The equipment compartment at the top of a cleanroom cabinet needs a lid that also braces the four walls and carries an alarm beacon.
- It is lowered in from above between walls 1,247.6 × 700.6 mm apart, and finishes level with their top edges.
- The front wall is 2 mm thick and has an opening that starts 38.6 mm below the top. The roof may not reach into it.
- The beacon has an M22 thread, a 54 mm base and a nut 30 mm across flats underneath. Its axis is 500 mm right of centre and 50 mm behind the front wall's outer face. It weighs 0.3 kg.
- Someone may pull at the top of the cabinet with 250 N.
- The top is wiped with isopropanol and water and must not hold liquid.
- Mass up to 10 kg.
- One per cabinet, 150 a year, with no press tools.

A folded pan with its flanges down suits a lid that drops in from above. It measures 1,247.4 × 700.4 mm, which leaves 0.1 mm at each wall: enough to lower it in, and little enough to weld. The top has no rim, but a bare pan would still hold liquid: its own weight dishes the sheet by 1 to 2 mm, and the bends' 2.7 mm outside radius leaves a groove of that depth along the walls, open to the equipment at the corner reliefs. Two 20 × 20 × 1.2 mm angles, 690 mm long and bowed 4 mm upward along their length, are therefore spot welded underneath from front to back, 208 mm either side of the middle. They reach 21.2 mm below the top, less than the flanges do. They cut the sag to about 0.5 mm, and their bow, being well over that, keeps the top highest in the middle, so that liquid runs off over the edges, which stay level with the walls. The program draws the sheet and the angles flat; the bow is bent into the angles before they are welded on. When the lid is welded in, the groove and the reliefs are filled with weld all round and ground flush.

The flanges are 25 mm deep. They lie against the walls, so the lid can be set level with the top edges before welding, and they stop 13.6 mm above the front opening.

The material is 304 sheet, 1.2 mm thick, laser-cut, folded and polished. A 250 N pull at the front edge runs through the sheet to the two side walls as shear: 250 / (2 × 700 × 1.2) = 0.15 MPa. Mass is therefore the better guide to thickness. This one weighs 9.6 kg with its two angles, or about 9.7 kg with the weld, and 1.5 mm would exceed the limit.

The beacon hole is 22.3 mm. Its centre is 46.7 mm from the inside of the front flange, which leaves about 29 mm beside the nut for a spanner. The corners where bends meet are relieved.

CAD program (CadQuery, mm):

```python
"""Roof. The origin is the middle of its top face, 352.3 mm behind the front wall's outer face; y points to the back."""

import cadquery as cq

T = 1.2
T_FRAME = 2
BEND_R = 1.5
FLANGE = 25
SEAM = 0.2
CLEAR = {3: 3.2, 4: 4.5, 6: 6.6, 10: 12, 14: 14.3, 22: 22.3, 40: 40.5}  # clearance holes by thread
WIDTH = 1250
DEPTH = 705
BACK_Y = DEPTH - T  # outer face of the back wall
IN_W, IN_D = WIDTH - 2 * T, BACK_Y - T - T_FRAME
LID_W, LID_D = IN_W - SEAM, IN_D - SEAM  # the roof drops in between the walls
MID_Y = T_FRAME + IN_D / 2
BEACON = (500, 50)
ANGLE, ANGLE_L, ANGLE_X = 20, 690, 208  # leg, length and place of the two angles under the sheet


def pan(width, length, depth, t):
    """Outer face on z = 0, four flanges folded down, relieved corners."""
    hollow = (
        cq.Workplane("XY", origin=(0, 0, -t - depth))
        .box(width - 2 * t, length - 2 * t, depth, centered=(True, True, False))
        .faces(">Z")
        .edges()
        .fillet(BEND_R)
    )
    corners = cq.Workplane("XY").rarray(width, length, 2, 2)
    bend = 2 * (BEND_R + t)
    notch = 2 * (t + SEAM)
    return (
        cq.Workplane("XY", origin=(0, 0, -depth))
        .box(width, length, depth, centered=(True, True, False))
        .faces(">Z")
        .edges()
        .fillet(BEND_R + t)
        .cut(hollow)
        .cut(corners.rect(bend, bend).extrude(bend / 2, both=True))
        .cut(
            cq.Workplane("XY")
            .rarray(width, length, 2, 2)
            .rect(notch, notch)
            .extrude(depth, both=True)
        )
    )


# Bowed 4 mm upward along its length before it is spot welded on; drawn flat, like the sheet
angle = (
    cq.Workplane("XZ")
    .polyline([(0, 0), (ANGLE, 0), (ANGLE, -T), (T, -T), (T, -ANGLE), (0, -ANGLE)])
    .close()
    .extrude(ANGLE_L / 2, both=True)
)

# The groove along the walls and the corner reliefs are filled with weld and ground flush
result = (
    pan(LID_W, LID_D, FLANGE, T)
    .faces(">Z")
    .workplane(origin=(0, 0, 0))
    .pushPoints([(BEACON[0], BEACON[1] - MID_Y)])
    .hole(CLEAR[22])
    .union(angle.translate((-ANGLE_X, 0, -T)))
    .union(angle.translate((ANGLE_X, 0, -T)))
)
```
